Job: lock a telescoping stool leg at the chosen height and let go when a thumb presses it.

All distances are from the leg's axis. The inner tube's wall runs from 10.5 to 12.5 mm and has an 8.4 mm hole. The outer leg's wall runs from 12.8 to 14 mm and has 8.5 mm holes. Behind the pin is a leaf of 0.8 mm spring strip with a 4.1 mm hole; the pin stands on its outer face, which rests at 8.25 mm. The leaf lets the pin move in by 7.8 mm. At that point the outer leg must slide freely over it, but the pin must not leave the inner tube's hole.

It carries 1,125 N across the gap between the walls and must be easy to find by touch, at least 3 mm proud. It is always wet. 400,000 a year.

Brass C260 does not rust, and it is ductile enough to be cold headed and then staked.

The shank is 8 mm, so 1,125 N over 50 mm² is 22 MPa in shear. It keeps its full diameter out to 15.4 mm from the axis, 1.4 mm past the outer wall. Both walls therefore bear on a straight cylinder, and the load cannot wedge the pin inward.

Beyond that it steps down to a 6.4 mm tip with a round dome, which ends 6 mm proud of the leg. Pressed in by 7.8 mm, with the slight tilt of the leaf, the dome lies at about 12.2 mm. That is under the outer wall at 12.8 mm and still inside the inner tube's hole.

At the back, a 4.0 mm tenon passes through the strip and is staked to 5.6 mm across and 0.8 mm thick.

The part in OpenSCAD (millimetres):

```openscad
// Lock pin.

$fn = 96;

TUBE_D = 25;
TUBE_WALL = 2;
LEG_D = 28;
PIN_D = 8;
PIN_TIP_D = 6.4;
PIN_TIP_L = 3.8;
PIN_PROUD = 6;
TENON_D = 4;
STAKE_D = 5.6;
STAKE_H = 0.8;
STRIP_T = 0.8;
STRIP_W = 13;
PAD_X = sqrt(pow(TUBE_D / 2 - TUBE_WALL, 2) - pow(STRIP_W / 2, 2));  // where the strip's edges meet the bore
PIN_L = LEG_D / 2 + PIN_PROUD - PAD_X;

// The pin stands on its spring at z = 0; tail is the outline of what lies below.
module lock_pin(tail) {
    tip = PIN_TIP_D / 2;
    step = PIN_L - PIN_TIP_L;

    rotate_extrude()
        polygon(concat(
            tail,
            [
                [TENON_D / 2, 0],
                [PIN_D / 2, 0],
                [PIN_D / 2, step - (PIN_D / 2 - tip)],
                [tip, step]
            ],
            [for (i = [0 : $fn / 4])
                let (a = i * 360 / $fn)
                [tip * cos(a), PIN_L - tip + tip * sin(a)]]
        ));
}

end = -STRIP_T - STAKE_H;

lock_pin([[0, end], [STAKE_D / 2, end], [STAKE_D / 2, -STRIP_T], [TENON_D / 2, -STRIP_T]]);
```
